In a floating pool skimmer a small gearmotor turns the intake wheel from inside a wet hull. It needs a housing that keeps it dry and holds it to the hull's wall. Distances run along the motor's axis from the wall's inboard face, positive into the hull.

- Wall: 2.5 mm thick, with a 31.75 mm hole and two screw bosses 22 mm either side of the axis, driven from inboard. A slot 13 mm wide runs up from the hole to 28 mm above the axis, and lets the lead and its seal pass.
- Motor: 25 mm across at most, from -1 to 38.
- A bonded nose closes the inboard end: flange 35 mm across, seated at -14.5; spigot 29 mm across and 13.5 long.
- A 3 mm round lead leaves upward at 40.5.
- The hull's outer skin begins at 48.
- Torque: 0.3 N m at a jam.
- Chlorinated water, 1 m deep for half an hour.
- 20,000 a year.

A cup with one open end leaves only two places to seal: the nose, which is bonded in, and the lead. I mould it in ASA, like a pipe cap, with the core drawn out toward the nose.

The bore tapers from 27.2 to 25.8 mm, which frees the core and still leaves at least 0.5 mm round the motor. Walls are about 2 mm, and 3 mm round the nose; the thinnest spots, where the bore steps down behind the nose and at the rim of the lead's cup, have 1.4 mm. Behind the motor 7 mm remain for its wires.

Two ears, 2.5 mm thick, lie against the wall's inboard face, so the whole drive, once unplugged, comes out that way after two screws. They stand 44 mm apart, and a jam's torque alone loads each with 0.3 / 0.044 = 7 N.

Over the lead's exit stands a small open cup, 8 mm across and 7.5 mm deep. The lead's jacket fills the 3 mm hole in its floor, so resin poured into the cup stays there and seals the lead.

The model, in OpenSCAD:

```openscad
/* Intake can. The intake motor's housing, drawn out inboard after two screws.
Y runs along the motor's axis to port, into the hull, and z runs up. The wall's inboard face, the brief's zero, lies at y = 184.5; the axis lies at x = 100, z = 69. */

$fn = 96;
EPS = 0.01;

WALL = 2.5;
DRAFT = 1;
LEAST_DRAFT = 0.53;
INSIDE_R = WALL / 2;
CLEAR = 3.3;
SIDES = [1, -1];  // the two ears' screws, along x from the axis
PLATE_IN = 184.5;
NOSE_D = 35;
NOSE_FLANGE = 3;
NOSE_SPIGOT = 29;
NOSE_L = 16.5;
WHEEL_X = 100;
WHEEL_Z = 99;
MODULE = 1.25;
GEAR_TEETH = 25;
PINION_TEETH = 23;
PINION_Z = WHEEL_Z - MODULE * (GEAR_TEETH + PINION_TEETH) / 2;
INTAKE_Y = 167;
CAN_D = 31.5;
CAN_END = 229.5;
CAN_EARS = 22;
// the resin's cup round the intake motor's lead
LEAD_Y = 225;
MOTOR_LEAD = 3;
CUP_D = 8;
CUP_FLOOR = 84.5;
CUP_TOP = 92;

mouth = INTAKE_Y + NOSE_FLANGE;
flange = PLATE_IN - WALL;

// The least draft over a depth: threads and seats taper by it, so that their cores come free.
function relief(depth) = depth * tan(LEAST_DRAFT);

function point(corner) = [corner[0], corner[1]];

// The arc of radius r that rounds the corner b between a and c.
function arc(a, b, c, r, steps = 24) =
    let (
        u = (a - b) / norm(a - b),
        v = (c - b) / norm(c - b),
        half = acos(u * v) / 2,
        centre = b + (u + v) / norm(u + v) * r / sin(half),
        p = b + u * r / tan(half) - centre,
        q = b + v * r / tan(half) - centre,
        first = atan2(p[1], p[0]),
        sweep = (atan2(q[1], q[0]) - first + 540) % 360 - 180
    )
    [for (i = [0 : steps]) centre + r * [cos(first + sweep * i / steps), sin(first + sweep * i / steps)]];

// The points through corners [u, v], or [u, v, radius] where they are round.
function outline(corners) =
    let (n = len(corners))
    [for (i = [0 : n - 1])
        each len(corners[i]) > 2
            ? arc(point(corners[(i + n - 1) % n]), point(corners[i]), point(corners[(i + 1) % n]), corners[i][2])
            : [corners[i]]];

// A round feature from its half section [radius, height].
module turned(profile) {
    rotate_extrude() polygon(outline(profile));
}

// A round boss or hole that is d across at end, and widens by the draft toward start.
module post(d, start, end, draft = DRAFT) {
    r = d / 2 + abs(end - start) * tan(draft);
    translate([0, 0, min(start, end)])
        cylinder(h = abs(end - start), r1 = start < end ? r : d / 2, r2 = start < end ? d / 2 : r);
}

// The bore for a nose's spigot, as a half section from its mouth.
function nose_seat(mouth) =
    let (r = NOSE_SPIGOT / 2 + 0.05, deep = NOSE_L - NOSE_FLANGE + 0.5)
    [[r + 0.5, mouth - EPS], [r + 0.5, mouth], [r, mouth + 0.5], [r - relief(deep), mouth + deep]];

// Places features on the motor's axis, with their z to port.
module on_axis() {
    translate([WHEEL_X, 0, PINION_Z]) rotate([-90, 0, 0]) children();
}

module ears() {
    translate([0, 0, flange])
        linear_extrude(WALL)
            offset(r = 5) square([2 * (CAN_EARS + 4.5 - 5), 2 * (6 - 5)], center = true);
}

// The room for the resin round the intake motor's lead.
module cup(top = CUP_TOP) {
    post(CUP_D, top + EPS, CUP_FLOOR);
}

difference() {
    union() {
        on_axis() {
            turned([
                [0, mouth],
                [NOSE_D / 2, mouth],
                [NOSE_D / 2 + 0.2, flange],
                [NOSE_D / 2 + 0.2, PLATE_IN],
                [CAN_D / 2, PLATE_IN],
                [14.9, CAN_END + 2, 0.6],
                [0, CAN_END + 2]
            ]);
            ears();
        }
        translate([WHEEL_X, LEAD_Y, 0]) post(CUP_D + 3, PINION_Z + 12, CUP_TOP);
    }
    on_axis() {
        turned([
            [0, mouth - EPS],
            each nose_seat(mouth),
            [13.6, PLATE_IN + 1],
            [12.9, CAN_END, INSIDE_R],
            [0, CAN_END]
        ]);
        for (k = SIDES)
            translate([k * CAN_EARS, 0, flange - EPS]) cylinder(d = CLEAR, h = WALL + 2 * EPS);
    }
    translate([WHEEL_X, LEAD_Y, 0]) {
        cup();
        post(MOTOR_LEAD, PINION_Z, CUP_FLOOR + EPS, 0);  // the lead's jacket fills it, and keeps the resin in the cup
    }
}
```
